Sixty of these a year carry the front feet of a simulator's base and hold its sheet cover. Measured from the bar's middle, x forward and y left, it is welded across the level tops of two rails (50 mm wide at y ±262.5) and two sockets (50 mm wide at y ±164). M16 levelling feet screw in at y ±320 and bring up to 5.5 kN each; vertical 16 mm guide rods of the cover pass at y ±225, inside 25 × 45 mm pillars welded on top. The skirt's inner faces lie at x 58 and y ±354, and M5 screws come through it 5 mm above the tubes, in front at y ±296 and on the left at x 0; behind, a tray starts at x −35.

Feet, pillars and cover all meet one flat bar, so I cut it from 10 mm S235 plate by laser. It is 60 wide, which stays 5 mm clear of the tray.

Each foot stands 32.5 mm outside its rail. That makes 5.5 kN × 32.5 = 179 N·m, and 60 × 10²/6 = 1,000 mm³ gives 179 MPa, below yield even without counting the ear beside it.

The cover's screws need threads right at the skirt. Two ears, 24 wide, reach forward to x 58, and the left end runs out to y 354. Each is tapped M5 in its edge, 10 deep; 5 mm up is just the middle of the plate. The right end stops at 345.

The feet screw straight into M16 threads. Holes of 20 leave the guide rods 2 mm all round, so only the pillars guide them.

The part in build123d (millimetres):

```python
"""Front foot bar."""

from build123d import *

SHEET = 2
PLATE = 10
PITCH = {3: 0.5, 4: 0.7, 5: 0.8, 6: 1, 8: 1.25, 10: 1.5, 12: 1.75, 16: 2}
CORE = {3: 2.5, 4: 3.3, 5: 4.2, 6: 5, 8: 6.8, 10: 8.5, 12: 10.2, 16: 14}
BASE_L, BASE_W = 1020, 712
FOOT_X, FOOT_Y, FOOT_BAR_W, FOOT_BAR_L = 450, 320, 60, 690
PILLAR_Y = 225
PILLAR_BORE = 18
EAR_W = 24
EAR_Y = 296
EAR_THREAD = 10
X = Vector(1, 0, 0)
Y = Vector(0, 1, 0)
CUT = Mode.SUBTRACT
LOW = (Align.CENTER, Align.CENTER, Align.MIN)


def pins(d, starts, way, length, mode=Mode.ADD):
    """Cylinders from each start along way."""
    with Locations(*[Plane(origin=start, z_dir=way) for start in starts]):
        Cylinder(d / 2, length, align=LOW, mode=mode)


def holes(d, starts, way, depth):
    pins(d, starts, way, depth, CUT)


def drill_depth(d, thread):
    """Full-diameter depth of the core hole under a blind thread."""
    return thread + 2 * PITCH[d]


def tapped(d, starts, way, thread):
    """Blind threads, with their deeper core holes."""
    holes(d, starts, way, thread)
    holes(CORE[d], starts, way, drill_depth(d, thread))


BAR_END = (0, BASE_W / 2 - SHEET, PLATE / 2)
BAR_EARS = [(BASE_L / 2 - SHEET - FOOT_X, s * EAR_Y, PLATE / 2) for s in (-1, 1)]
ears = BAR_EARS

with BuildPart() as bar:
    with BuildSketch() as plan:
        with Locations((0, -FOOT_BAR_L / 2)):
            Rectangle(FOOT_BAR_W, FOOT_BAR_L / 2 + BAR_END[1], align=(Align.CENTER, Align.MIN))
        for x, y, _ in ears:
            with Locations((x / 2, y)):
                Rectangle(x, EAR_W)
        fillet(plan.vertices(), 5)
        with GridLocations(0, 2 * FOOT_Y, 1, 2):
            Circle(16 / 2, mode=CUT)
        with GridLocations(0, 2 * PILLAR_Y, 1, 2):
            Circle(PILLAR_BORE / 2 + 1, mode=CUT)
    extrude(amount=PLATE)
    tapped(5, [BAR_END], -Y, EAR_THREAD)
    for ear in ears:
        tapped(5, [ear], -X, EAR_THREAD)

result = bar.part
```
